This is the left half of a pair of jaws that grips a small upright moulding. Datum is the seat on its carrier, a steel bar 5.92 mm wide. The seat is a notch 7.1 mm wide and 1 mm deep in the bar's underside, with an M3 thread in its middle.

- A second, equal bar runs 14 mm behind and moves the opposite way. Its underside is 1 mm below the seat's face. The block above both is 2 mm over that face.
- A soft pad, 15 by 10 by 3 mm, goes on the gripping side, 7 to 22 mm ahead of the bar's axis and 0 to 10 mm below the seat. Its face lies 3.5 mm from the jaw's centre.
- Shut on nothing, the pair must meet without crushing the pads.
- On the outer side the next jaw comes within 5.5 mm of the centre. A ledge lies 11.5 mm below the seat.

Grip: up to 22 N. Twenty-four a year.

The jaw is a milled 6061 bar, 41 mm long, 7 wide and 11.5 high, hard anodised. Aluminium keeps the moving mass down, and the load is small.

In front, a finger 4 mm thick is set back 3 mm for the pad. The full-width heel behind it lies level with the pad's face, so empty jaws meet on metal. With 22 N at 10 mm from the finger's root, the stress is 220/30.7 = 7.2 MPa. A 2.2 mm radius eases that corner and stays clear of the pad.

A groove 6 mm wide and 1 mm deep on top straddles the bar, while the bar's notch holds the jaw's sides, so one M3 screw is enough. A second groove, 7 mm wide and 2.5 mm deep, lets the other bar pass with 0.5 mm beneath it. The screw's head sits in a 4 mm deep slot in the underside, clear of the ledge.

The model, in CadQuery:

```python
"""Left jaw. Its underside is z = 0, the seat's face z = 10.5 and the bar's axis y = -1; the front is towards -y, the gripping side towards +x."""

import cadquery as cq

CLEAR = {2.5: 2.9, 3: 3.4, 4: 4.5, 5: 5.5}
PIVOT_Y = 6
LEVER_ARM = 7
NECK_W = 6
ROOM_R = 2.2
TRACKS = (PIVOT_Y - LEVER_ARM, PIVOT_Y + LEVER_ARM)
JAW_W = 7
JAW_FRONT = -23
JAW_BACK = 18
JAW_H = 11.5
JAW_PASS_W = 7
JAW_PASS = 2.5
JAW_NOTCH_W = 7
JAW_NOTCH_H = 4
JAW_SEAT = 1
GRIP_T = 3
FINGER_L = 17.5

own, other = TRACKS

# The finger is set back by its pad; the heels behind the pads meet when the jaws are empty.
face, root = JAW_W / 2, JAW_FRONT + FINGER_L
corners = [(-face, JAW_FRONT), (face - GRIP_T, JAW_FRONT), (face - GRIP_T, root), (face, root), (face, JAW_BACK), (-face, JAW_BACK)]
jaw = (
    cq.Workplane("XY")
    .polyline(corners)
    .close()
    .extrude(JAW_H)
    .edges(cq.selectors.NearestToPointSelector((face - GRIP_T, root, JAW_H / 2)))
    .fillet(ROOM_R)
)

for y, width, z0, z1 in ((own, NECK_W, JAW_H - JAW_SEAT, JAW_H), (other, JAW_PASS_W, JAW_H - JAW_PASS, JAW_H), (own, JAW_NOTCH_W, 0, JAW_NOTCH_H)):
    jaw = jaw.cut(cq.Workplane("XY", origin=(0, y, z0)).box(2 * JAW_W, width, z1 - z0, centered=(True, True, False)))

jaw = (
    jaw.copyWorkplane(cq.Workplane("XY", origin=(0, 0, JAW_H)))
    .pushPoints([(0, own)])
    .hole(CLEAR[3])
)

result = jaw
```
